The feed horn in the middle of a toy radar dish is a spike standing up through the ring. The piece that carries it also braces the bowl crosswise.

Heights are from the dish's tilt axis, on the centre line:

- Carrying rib: 3 mm thick, crossing at right angles. Its bow fills 4.5 to 8.8 mm up, with a 3 mm slot open at the top down to 6.65 mm. This piece slides down on to it.
- Ring: 3 mm thick, underside 17.2 mm up; slots 4 x 3 mm centred 18.5 mm to each side; opening 29 mm across at its narrowest.
- Plastic eye on the tilt axis: 2.5 mm radius, reaching 6.5 mm to one side. It must stay clear at every tilt.
- Horn: tip 2 to 6 mm above the ring's upper face, not needle-sharp.

Load: 10 N down per slot. 20,000 a year, pressed by hand.

Horn and brace can be one flat piece, which saves fixing a separate spike. It is laser-cut from 3 mm plywood.

The brace is a bow between radii of 19.4 and 23.7 mm, centred 28.2 mm up. Its lowest point is 4.5 mm above the axis, so it passes 2 mm clear of the eye. A slot 3 mm wide, cut from below up to 6.65 mm, drops over the carrying rib, and the two bows finish level.

Tabs 4.1 mm long at the ends press into the ring. One slit in each lets them give. Bow stress: 10 x 17 / 9.2 = 18 MPa if the carrying rib fills the slot tightly. In a loose slot only the upper half of the bow works, at 10 x 17 / 2.3 = 74 MPa, so the fit is to be tested.

The horn grows from the middle of the bow. It is 3 mm wide at the root, 3.4 mm at 19.5 mm up, and then narrows to a tip 24 mm up, 3.8 mm above the ring. The tip is left 0.6 mm wide so that it is not a point.

The part in CadQuery (millimetres):

```python
"""Horn rib."""

import cadquery as cq

PLY = 3
GRIP = 0.1  # a tab is this much longer than its slot, set on a trial joint for each batch of sheets
LEAD_IN = 0.4  # chamfer on a tab's tip
SLIT = 0.3
NICK = 1.2  # a short cut into the edge marks each place where a piece breaks out of the kit's sheet
RIB_CENTRE = 28.2  # over the dish's pivot
RIB_OUTER_R, RIB_INNER_R = 23.7, 19.4
RIB_TOP = 17.2
RIB_LAP = RIB_CENTRE - (RIB_OUTER_R + RIB_INNER_R) / 2
RIB_TAB, RIB_TAB_R = 4, 18.5
RIB_NICK_ANGLE = 35  # from the bottom of the bow
HORN_W, HORN_WAIST, HORN_TIP = 3.4, 19.5, 24
ABOVE = (True, False, False)


def tab(length):
    """A tab that rises from y = 0 through one thickness of plywood."""
    return (
        cq.Workplane("XY")
        .box(length + GRIP, PLY, PLY, centered=ABOVE)
        .edges("|Z and >Y")
        .chamfer(LEAD_IN)
    )


def rib():
    """The bow that both ribs of the dish share, over the dish's pivot."""
    centre = cq.Workplane("XY", origin=(0, RIB_CENTRE, 0))
    nick = (
        centre.polarArray(RIB_OUTER_R, RIB_NICK_ANGLE - 90, 360, 1)
        .rect(2 * NICK, SLIT)
        .extrude(PLY)
    )
    slits = (
        cq.Workplane("XY")
        .pushPoints([(x, RIB_TOP - 0.5 + PLY) for x in (-RIB_TAB_R, RIB_TAB_R)])
        .rect(SLIT, 2 * PLY)
        .extrude(PLY)
    )
    return (
        centre.circle(RIB_OUTER_R)
        .circle(RIB_INNER_R)
        .extrude(PLY)
        .cut(nick)
        .intersect(cq.Workplane("XY").box(2 * RIB_OUTER_R, RIB_TOP, PLY, centered=ABOVE))
        .union(tab(RIB_TAB).translate((-RIB_TAB_R, RIB_TOP, 0)))
        .union(tab(RIB_TAB).translate((RIB_TAB_R, RIB_TOP, 0)))
        .cut(slits)
    )


foot = RIB_CENTRE - RIB_INNER_R
side = [(PLY / 2, foot), (HORN_W / 2, HORN_WAIST), (0.3, HORN_TIP)]
horn = (
    cq.Workplane("XY")
    .polyline(side + [(-x, y) for x, y in side[::-1]])
    .close()
    .extrude(PLY)
)

cross = (
    rib()
    .union(horn)
    .cut(cq.Workplane("XY").box(PLY, RIB_LAP, PLY, centered=ABOVE))
)

result = cross
```
